The owner of a robotic mower sets its cutting height by hand, under a lid on top. Design what the hand turns.

Datum: the top of the bearing collar, radius 13.6 to 15.9, round the adjusting spindle.

- The spindle stands 12 mm above the datum, 24 mm across, with a flat 10 mm from its axis, which faces the ball at the middle setting, and a pilot for a 3.9 mm screw in its end.
- The cutting unit, 15 N, hangs on the spindle's thread, which lifts it 48 mm for each clockwise turn; this part must carry it on the collar.
- Nine settings, 37.5° apart, must be felt and read.
- A sprung ball, 5 mm across, pushes up with 6 to 12 N at radius 37.5. Its housing ends at +2 and the ball stands 1.4 mm out of it.
- It turns in a round well 87 mm across; the lid's underside is at +30.
- Wet hands, sun when the lid is open.
- 20,000 are needed yearly.

The ball at radius 37.5 sets the size: a rim 80 mm across covers it and leaves 3.5 mm to the well. Nine notches of 90° in the rim's underside catch the ball. At 12 N on a 45° flank, leaving a notch takes 12 x 0.0375 = 0.45 N m, or about 7 N at each end of a 64 mm grip. Lifting the unit adds 15 x 0.048 / 2π = 0.11 N m before friction: together 0.56 N m, or about 9 N at each end. The grip is two upright bars, 9.5 mm high, which end at +24.5, below the lid.

A tick on top marks each notch. It stands opposite its notch, so the setting is read on the side away from the ball. Nine bare ticks would all be alike, so each has its cutting height, 25 to 65 mm, in figures 4 mm high and 0.4 mm deep. A clockwise turn lifts the unit and brings up the next tick anticlockwise, so the heights rise anticlockwise. The figures stand beside the ticks, as the grip's end leaves no room inward of the middle one, and are upright when seen from the ball's side.

Only a fixed mark can show which tick counts, and a part that turns can't carry it. I ask the designer of the deck round the well for a groove opposite the ball, 1 mm wide and 0.4 mm deep. It runs 10 mm outward from the well's edge, so that the knob's higher rim doesn't hide it.

In the middle a sleeve with a 3 mm wall slides over the spindle. Its foot rests on the bearing collar and carries the hanging unit, and a flat inside takes the turning force. One screw from above holds it.

I mould it in ASA, which keeps its colour in the sun. The mould parts at the notches' root, so notches, ticks and figures need no slides.

CAD program (FreeCAD, mm):

```python
"""Height knob. It turns about Z; the top of the bearing collar lies at z = KNOB_Z, and the ball on the +x side. Drawn at the middle setting."""

import math
import FreeCAD as App
import Part
from FreeCAD import Vector

ROOT_R, RIB_R = 1.5, 0.8  # radii in the inside corners of mouldings: between walls, and at the foot of ribs and bosses
BIG_HOLE = 4.6
CUT_RANGE = (25, 65)
SCREW_PITCH = 8
SCREW_STARTS = 6
KNOB_R = 40
KNOB_Z = 214
STEPS = 9
DETENT_BALL, DETENT_OUT, DETENT_Z = 5, 1.4, KNOB_Z + 2  # the ball, how far it stands out, the plunger's face
KNOB_SWING = 360 * (CUT_RANGE[1] - CUT_RANGE[0]) / (SCREW_PITCH * SCREW_STARTS)
# Figures: what is left out of a block 2.4 wide and 4 high (x, x, y, y), so that strokes of 0.6 remain
FIGURE_GAPS = {
    "0": [(0.6, 1.8, 0.6, 3.4)],
    "2": [(0.6, 2.4, 0.6, 1.7), (0, 1.8, 2.3, 3.4)],
    "3": [(0, 1.8, 0.6, 1.7), (0, 1.8, 2.3, 3.4)],
    "4": [(0, 1.8, 0, 1.7), (0.6, 1.8, 2.3, 4)],
    "5": [(0, 1.8, 0.6, 1.7), (0.6, 2.4, 2.3, 3.4)],
    "6": [(0.6, 1.8, 0.6, 1.7), (0.6, 2.4, 2.3, 3.4)],
}


def polygon(*points):
    """A closed wire through points (x, y, z)."""
    return Part.makePolygon([Vector(*p) for p in (*points, points[0])])


def section(*points):
    """Half a section (radius, z), to be revolved about Z. A third number in a point rounds that corner."""
    corners = [Vector(p[0], 0, p[1]) for p in points]
    ends, arcs = [], []  # where each corner begins and ends, and its rounding
    for k, p in enumerate(points):
        corner = corners[k]
        if len(p) < 3:
            ends.append((corner, corner))
            arcs.append(None)
            continue
        back = (corners[k - 1] - corner).normalize()
        ahead = (corners[(k + 1) % len(corners)] - corner).normalize()
        half = back.getAngle(ahead) / 2
        reach = p[2] / math.tan(half)
        start, end = corner + back * reach, corner + ahead * reach
        middle = corner + (back + ahead).normalize() * (p[2] / math.sin(half) - p[2])
        ends.append((start, end))
        arcs.append(Part.Arc(start, middle, end).toShape())
    edges = []
    for k, arc in enumerate(arcs):
        if arc:
            edges.append(arc)
        edges.append(Part.LineSegment(ends[k][1], ends[(k + 1) % len(ends)][0]).toShape())
    return Part.Face(Part.Wire(edges))


def oblong(x0, x1, y0, y1, z):
    return polygon((x0, y0, z), (x1, y0, z), (x1, y1, z), (x0, y1, z))


def turned(shape, angle):
    return shape.rotated(Vector(0, 0, 0), Vector(0, 0, 1), angle)


def rounded_rib(x0, x1, y, z, height, r, draft):
    """An upright rib from -y to y with rounded corners, which narrows by its draft."""
    lean = height * math.tan(math.radians(draft))
    end = z + height
    xa, xb, ya = x0 + r, x1 - r, y - r  # the middles of the corners
    along = Part.Face(polygon((xa, -y, z), (xa, y, z), (xa, y - lean, end), (xa, lean - y, end))).extrude(Vector(xb - xa, 0, 0))
    across = Part.Face(polygon((x0, -ya, z), (x1, -ya, z), (x1 - lean, -ya, end), (x0 + lean, -ya, end))).extrude(Vector(0, 2 * ya, 0))
    quarter = Part.makeCone(r, r - lean, height, Vector(0, 0, 0), Vector(0, 0, 1), 90)
    corners = [
        turned(quarter, angle).translated(Vector(cx, cy, z))
        for cx, cy, angle in ((xb, ya, 0), (xa, ya, 90), (xa, -ya, 180), (xb, -ya, 270))
    ]
    return along.multiFuse([across, *corners]).removeSplitter()


SPIGOT_TOP = KNOB_Z + 12


def knob_steps():
    return [KNOB_SWING * (k / (STEPS - 1) - 0.5) for k in range(STEPS)]


def figures(number):
    """A number in figures 4 mm high, as a body to be cut out. Its lower left corner is the origin."""
    digits = []
    for k, digit in enumerate(str(number)):
        x = 3.2 * k
        body = Part.makeBox(2.4, 4, 1, Vector(x, 0, 0))
        for x0, x1, y0, y1 in FIGURE_GAPS[digit]:
            body = body.cut(Part.makeBox(x1 - x0, y1 - y0, 1, Vector(x + x0, y0, 0)))
        digits.append(body)
    return Part.makeCompound(digits)


NOTCH_Z = DETENT_Z + DETENT_OUT + DETENT_BALL / 2 * (math.sqrt(2) - 1)  # the root of a notch of 90 degrees

z, top, deep = DETENT_Z + 0.2, KNOB_Z + 15, 3
knob = section(
    (BIG_HOLE / 2, SPIGOT_TOP),
    (11.95, SPIGOT_TOP, ROOT_R),
    (12.1, KNOB_Z),
    (15, KNOB_Z),
    (15.2, top - 2.6, ROOT_R),
    (KNOB_R - 4.2, top - 2.6, ROOT_R),
    (KNOB_R - 4, z),
    (KNOB_R, z),
    (KNOB_R, NOTCH_Z),
    (KNOB_R - 0.3, top, 2),
    (BIG_HOLE / 2, top),
).revolve(Vector(0, 0, 0), Vector(0, 0, 1), 360)

key_top, key_end = SPIGOT_TOP + 1, KNOB_Z + 0.6
lean = (key_top - key_end) * math.tan(math.radians(0.6))
key = Part.makeLoft([
    oblong(9.95, 13, -6, 6, key_top),
    oblong(9.95 + lean, 13 - lean, -6 + lean, 6 - lean, key_end),
], True, True)

grip = rounded_rib(7, KNOB_R - 8, 1.8, top - 0.5, 10, 1.5, 2)  # the grip
knob = knob.multiFuse([key, grip, turned(grip, 180)]).removeSplitter()

# The foot of the grip; the round edges at this level are centred on the axis
foot = [
    e for e in knob.Edges
    if abs(e.BoundBox.ZMin - top) < 0.01
    and abs(e.BoundBox.ZMax - top) < 0.01
    and math.hypot(e.CenterOfMass.x, e.CenterOfMass.y) > 5
]
knob = knob.makeFillet(RIB_R, foot)

tick = Part.makeBox(5, 1, 1, Vector(-KNOB_R + 2.5, -0.5, top - 0.4))  # a tick for each 5 mm
notch = Part.Face(polygon(
    (KNOB_R - 6, -deep, NOTCH_Z - deep),
    (KNOB_R - 6, deep, NOTCH_Z - deep),
    (KNOB_R - 6, 0, NOTCH_Z),
)).extrude(Vector(7, 0, 0))  # its notch for the detent
knob = knob.cut([turned(tick, angle) for angle in knob_steps()])
knob = knob.cut([turned(notch, angle) for angle in knob_steps()])

for height, angle in zip(range(CUT_RANGE[0], CUT_RANGE[1] + 1, 5), knob_steps()):  # the cutting height beside each tick, clear of the grip's end
    number = turned(figures(height), 90).translated(Vector(7.2 - KNOB_R, 1.5, top - 0.4))
    knob = knob.cut(turned(number, angle))

result = knob
Part.show(result)
```
